- Insulates the end of a 12-tooth stator and guides its coils; the same piece must fit both ends. 40,000 a year.
- Datum: stator end face and axis, one tooth at 0°.
- Stator: bore 74, teeth 10 wide, slot openings 3 that the winding needle passes; 2.5 mm holes at radius 55, at 30, 180 and 330°. Slot liners stand 2.6 proud.
- Coils of 1 mm wire lie between radius 40.3 and 51.3 and rise to 10.5. Keep 3 mm between wire and iron.
- Each tooth has two barbed press-in solder pins, 1.2 x 10.5, at (53.5, ±2.9).
- A circuit board, 115 outside and 78 bore, 1.6 thick, sits at 11.5, with 1.8 mm holes at radius 54.7, at 75, 195 and 255°.
- At the end without the board, surrounding metal begins at radius 56.2.
- About 120 °C, winding tension, varnish.

Twelve saddles, guards and pin seats in one ring call for moulding, and glass-filled PBT to V0 stands the heat and the wire's pull. It parts at the face on the stator.

Each tooth gets a saddle 9.8 mm wide and 3.8 mm high, so the wire crosses above the 2.6 mm liners and keeps its 3 mm from iron. The saddle's upper corners have a 1.2 mm radius for the wire.

On the bore side, fences 16 mm wide and 8.5 mm high stop turns from slipping toward the rotor. At least 3.7 mm stays open between two fences, so the needle passes. Outside, a ring wall of 1.8 mm backs the coils and ends at radius 55.9, inside the metal.

Posts of 3.8 mm hold the solder pins 4.8 mm deep. Six pillars carry the board at 11.5 mm, clear of the coils, and three pegs set its angle. Three pegs below enter the stator's holes.

CAD program (CadQuery, mm):

```python
"""End insulator."""

from math import cos, radians, sin
import cadquery as cq

SLOTS = 12
PEG_R = 55
PEG_ANGLES = (30, 180, 330)
HALF_PITCH = 180 / SLOTS
SADDLE_W, SADDLE_T, SADDLE_R = 9.8, 3.8, 1.2
FENCE_R, FENCE_T, FENCE_W, FENCE_H = 37.05, 1.3, 16, 8.5
WALL_R, WALL_T, WALL_H = 54.1, 1.8, 8.4
TERMINAL = (53.5, 2.9)
TERMINAL_D = 1.2
TERMINAL_DEPTH = 4.8
POST_D = 3.8
TERMINAL_GRIP = 0.01  # the hole is this much smaller than the pin's shank, whose barbs hold it
PILLAR_R, PILLAR, PILLAR_H, PILLARS = 54.7, (2.2, 4), 11.5, 6
BOARD_PEG_D = 1.6
BOARD_PEG_H = 3.2
BOARD_PEG_ANGLES = (75, 195, 255)


def polar(r, angle):
    return r * cos(radians(angle)), r * sin(radians(angle))


def rounded_block(x, width, depth, height):
    """A drafted block with 0.5 corners, centred on (x, 0)."""
    sketch = cq.Sketch().push([(x, 0)]).rect(width, depth).reset().vertices().fillet(0.5)
    return cq.Workplane("XY").placeSketch(sketch).extrude(height, taper=0.7)


PEGS_AT = [polar(PEG_R, a) for a in PEG_ANGLES]
BOARD_PEGS = [polar(PILLAR_R, a) for a in BOARD_PEG_ANGLES]
TERMINALS = [(TERMINAL[0], side * TERMINAL[1]) for side in (-1, 1)]

saddle = (
    cq.Workplane("XY")
    .box(WALL_R + 0.5 - FENCE_R, SADDLE_W, SADDLE_T, centered=(False, True, False))
    .edges("|X and >Z")
    .fillet(SADDLE_R)
    .translate((FENCE_R + 0.5, 0, 0))
)
fence = rounded_block(FENCE_R + FENCE_T / 2, FENCE_T, FENCE_W, FENCE_H)
posts = cq.Workplane("XY").pushPoints(TERMINALS).circle(POST_D / 2).extrude(WALL_H, taper=0.7)
holes = (
    cq.Workplane("XY", origin=(0, 0, WALL_H))
    .pushPoints(TERMINALS)
    .circle((TERMINAL_D - TERMINAL_GRIP) / 2)
    .extrude(-TERMINAL_DEPTH)
)
tooth = saddle.union(fence).union(posts).cut(holes)

insulator = (
    cq.Workplane("XZ")
    .polyline([(WALL_R, 0), (WALL_R + WALL_T, 0), (WALL_R + WALL_T - 0.2, WALL_H), (WALL_R + 0.2, WALL_H)])
    .close()
    .revolve(360, (0, 0, 0), (0, 1, 0))
)
for k in range(SLOTS):
    insulator = insulator.union(tooth.rotate((0, 0, 0), (0, 0, 1), k * 360 / SLOTS))

pegs = cq.Workplane("XY").pushPoints(PEGS_AT).circle(WALL_T / 2 - 0.05).extrude(-3, taper=2)
insulator = insulator.union(pegs)

pillar = rounded_block(PILLAR_R, *PILLAR, PILLAR_H)
for k in range(PILLARS):
    insulator = insulator.union(pillar.rotate((0, 0, 0), (0, 0, 1), HALF_PITCH + k * 360 / PILLARS))

board_pegs = (
    cq.Workplane("XY", origin=(0, 0, PILLAR_H))
    .pushPoints(BOARD_PEGS)
    .circle(BOARD_PEG_D / 2)
    .extrude(BOARD_PEG_H, taper=3)
)
insulator = insulator.union(board_pegs)

result = insulator
```
